On the port bow of an underwater vehicle this mount holds two thrusters and a lamp and leads their wires into the Ø160 PVC hull, through Ø10 ways with Ø18 dowels that stand out 12 mm, at x = 0 and 114 (x aft from the front way, y outboard from the hull's axis). Both thrusters are Ø50.8 cans, one upright at x = 0, y = 154 and one level through x = 88.5, y = 155.5, running aft and 30° outboard, with its cap and plug reaching 60 mm forward of that point; from each, level with the hull's axis, a stub reaches toward the hull at right angles, with a Ø21.94 collar 37 to 42 mm from the can's axis, a 35° taper behind it and a Ø11.84 sealing spigot to 52.5 mm. The lamp, 42 × 32 with M3 screws at ±16 and ±10.5 and its wires 8.5 mm inboard of its middle, faces ahead at x = −30, y = 120, each thruster pushes 35 N and may be knocked with 200 N as far out as y = 247, and 40 blocks are needed a year.

PVC bonds to the hull with solvent cement, so I mill the block from 38 mm PVC plate with the hull's curve in its root. A 200 N knock at y = 247 gives 33 N m, about 0.9 MPa over a root 159 mm long.

Each thruster gets a saddle of 25.4 mm radius, a Ø22 seat for the collar and a Ø12 bore for the seals, with a tapered lead for the O-rings. The seat leaves 8 mm of plate above and below. For each, two M8 threads from underneath let cone-point screws press on the taper and draw the can into its saddle.

The wire ways run from the dowels straight into the seal bores. A Ø5 way, slanted 28°, leads from the lamp to the front one, so no wire shows outside. The outline is cut back behind the upright thruster to clear the level can's cap.

The model, in OpenSCAD:

```openscad
// Port side block. x runs aft, with the front way at x = 78; port is toward -y, and z counts up from the hull's axis.

$fn = 96;

eps = 0.01;
COARSE = [[2, 0.4], [3, 0.5], [4, 0.7], [5, 0.8], [6, 1], [8, 1.25]];

HULL_R = 80;
HULL_X0 = 12;
HULL_X1 = 476;
CAN_R = 25.4;  // 2 inch tube
CAN_L = 82;
PORT_Z = CAN_L / 2;
NOSE_Z1 = 118;
STUB_COLLAR_R = 11;
STUB_R = 6;
STUB_COLLAR = 37;
STUB_STEP = 42;
STUB_TAPER = 35;
COLLAR_PLAY = 0.03;
LOCK_D = 8;
LOCK_L = 12;
LOCK_TIP_R = 1;
LOCK_X = 32;
LOCK_OFFSET = 6;
VECTOR = 30;  // of the horizontal thrusters, from the hull's axis
LIFT_AT = [78, 154];
FRONT_AT = [131, 135];
REAR_AT = [381, 211];
VC = cos(VECTOR);
VS = sin(VECTOR);
PLATE = 38;
EDGE_R = 4;
SADDLE_FACE = 18.5;  // from a can's axis to the face of its mount
BLOCK_X0 = 48;
BLOCK_X1 = 207;
NOTCH_Z = -21;
NOTCH_R = 7;
SADDLE_Z0 = -11.5;
SADDLE_END_R = 6;
WAY_D = 10;
FRONT_WAY_X = 192;
SOCKET_END = 54;
LAMP_WAY_D = 5;
LAMP_WAY_L = 32;
LAMP_WAY_SLANT = 28;
// a hollow dowel locates the mount and seals each way with a cemented socket joint
DOWEL_D = 18;
DOWEL_L = 20;
DOWEL_IN = 8;
LAMP_Y = 120;
LAMP_WIRE_X = 8.5;
LAMP_SCREWS = [for (x = [-16, 16], y = [-10.5, 10.5]) [x, y]];

function rise(r, offset) = sqrt(r * r - offset * offset);  // height of a circle above its centre, that far to the side

function arc(x, y, r, a0, a1, steps = 12) =
    [for (k = [0 : steps]) let (a = a0 + (a1 - a0) * k / steps) [x + r * cos(a), y + r * sin(a)]];

// A point of the front thruster's frame in plan: x from the can's axis toward the hull, z along the can.
function front(x, z) = [FRONT_AT[0] + x * VS + z * VC, -FRONT_AT[1] + x * VC - z * VS];

// Holes start at the origin and go up along z.
module drill(d, depth, lead = 2) {
    rotate_extrude()
        polygon([[0, -lead], [d / 2, -lead], [d / 2, depth], [0, depth + d / 2 * tan(31)]]);
}

// A blind thread for a screw that goes in so far.
module tapped(d, screw, lead = 2) {
    pitch = lookup(d, COARSE);
    drill(round((d - pitch) * 20) / 20, screw + 3.2 * pitch, lead);
    translate([0, 0, -lead])
        cylinder(d = d, h = screw + 1.5 * pitch + lead);
}

SOCKET_FLOOR = STUB_STEP + 1;
SOCKET_LEAD = [[STUB_R + 0.55, SOCKET_FLOOR], [STUB_R, SOCKET_FLOOR + 1.5]];  // 20 degrees, for the O-ring

// How far from the can's axis the collar's tapered back has that radius.
function taper_at(r) = STUB_COLLAR - (STUB_COLLAR_R - COLLAR_PLAY - r) / tan(STUB_TAPER);

// How deep a set screw's top lies when its 90 degree point meets the taper:
// the plane that touches both cones passes through both their apexes.
function lock_sunk() =
    let (along = sqrt(2) * sin(STUB_TAPER),
         apex = along * (LOCK_X - taper_at(0)) - rise(1, along) * LOCK_OFFSET)
    PLATE / 2 - apex - LOCK_TIP_R - LOCK_L;

// The seat for the collar of a thruster's wire stub, the bore for its seals, and the threads of its two set screws.
// The stub runs along x from the can's axis.
module socket_holes() {
    ream = 0.1;
    rotate([0, 90, 0])
        rotate_extrude()
            polygon([
                [0, SADDLE_FACE - 2],
                [STUB_COLLAR_R, SADDLE_FACE - 2],
                [STUB_COLLAR_R, SOCKET_FLOOR - 1],
                [STUB_COLLAR_R - ream, SOCKET_FLOOR - 1],
                [STUB_COLLAR_R - ream, SOCKET_FLOOR],
                SOCKET_LEAD[0],
                SOCKET_LEAD[1],
                [STUB_R, SOCKET_END - 1],
                [STUB_R - ream, SOCKET_END - 1],
                [STUB_R - ream, SOCKET_END],
                [0, SOCKET_END + (STUB_R - ream) * tan(31)]
            ]);
    for (s = [-1, 1])
        translate([LOCK_X, s * LOCK_OFFSET, -PLATE / 2])
            tapped(LOCK_D, ceil(lock_sunk() + LOCK_L));
}

// The room for a can, along z.
module saddle() {
    rotate_extrude()
        polygon(concat(
            [[0, SADDLE_Z0]],
            arc(CAN_R - SADDLE_END_R, SADDLE_Z0 + SADDLE_END_R, SADDLE_END_R, -90, 0),
            [[CAN_R, NOSE_Z1], [0, NOSE_Z1]]
        ));
}

ROOT_Y = -77;
CORNER_R = 3;
BLOCK_PLAN = concat(
    [[BLOCK_X0, ROOT_Y]],
    arc(BLOCK_X0 + CORNER_R, -LIFT_AT[1] + CORNER_R, CORNER_R, 180, 270),
    [[LIFT_AT[0], -LIFT_AT[1]], front(-30, NOTCH_Z)],
    [for (p = arc(SADDLE_FACE - NOTCH_R, NOTCH_Z + NOTCH_R, NOTCH_R, -90, 0)) front(p[0], p[1])],
    // where the face under the front thruster crosses the block's end
    [front(SADDLE_FACE, (BLOCK_X1 - front(SADDLE_FACE, 0)[0]) / VC), [BLOCK_X1, ROOT_Y]]
);

module way_hole(x, depth) {
    translate([x, -HULL_R, 0])
        rotate([90, 0, 0]) {
            drill(WAY_D, depth);
            translate([0, 0, -2])
                cylinder(d = DOWEL_D, h = DOWEL_L - DOWEL_IN + 0.5 + 2);
        }
}

module lamp_holes() {
    translate([BLOCK_X0, -LAMP_Y + LAMP_WIRE_X, 0])
        rotate([0, 90, LAMP_WAY_SLANT])
            drill(LAMP_WAY_D, LAMP_WAY_L);
    for (p = LAMP_SCREWS)
        translate([BLOCK_X0, -LAMP_Y + p[0], p[1]])
            rotate([0, 90, 0])
                tapped(3, 7);
}

module blank() {
    intersection() {
        rotate([90, 0, 0])
            linear_extrude(REAR_AT[1])
                translate([BLOCK_X0 + EDGE_R, -PLATE / 2 + EDGE_R])
                    offset(r = EDGE_R)
                        square([BLOCK_X1 - BLOCK_X0 - 2 * EDGE_R, PLATE - 2 * EDGE_R]);
        linear_extrude(2 * PLATE, center = true)
            polygon(BLOCK_PLAN);
    }
}

module port_side_block() {
    difference() {
        blank();

        // hull
        translate([HULL_X0, 0, 0])
            rotate([0, 90, 0])
                cylinder(r = HULL_R, h = HULL_X1 - HULL_X0, $fn = 288);

        // cans
        translate([LIFT_AT[0], -LIFT_AT[1], PORT_Z])
            rotate([180, 0, 0])
                saddle();
        translate(concat(front(0, 0), 0))
            rotate([90, 0, 90 - VECTOR])
                saddle();

        way_hole(LIFT_AT[0], 24);
        way_hole(FRONT_WAY_X, 26);

        // wire stubs
        translate([LIFT_AT[0], -LIFT_AT[1], 0])
            rotate(90)
                socket_holes();
        translate(concat(front(0, PORT_Z), 0))
            rotate(90 - VECTOR)
                socket_holes();

        lamp_holes();
    }
}

port_side_block();
```
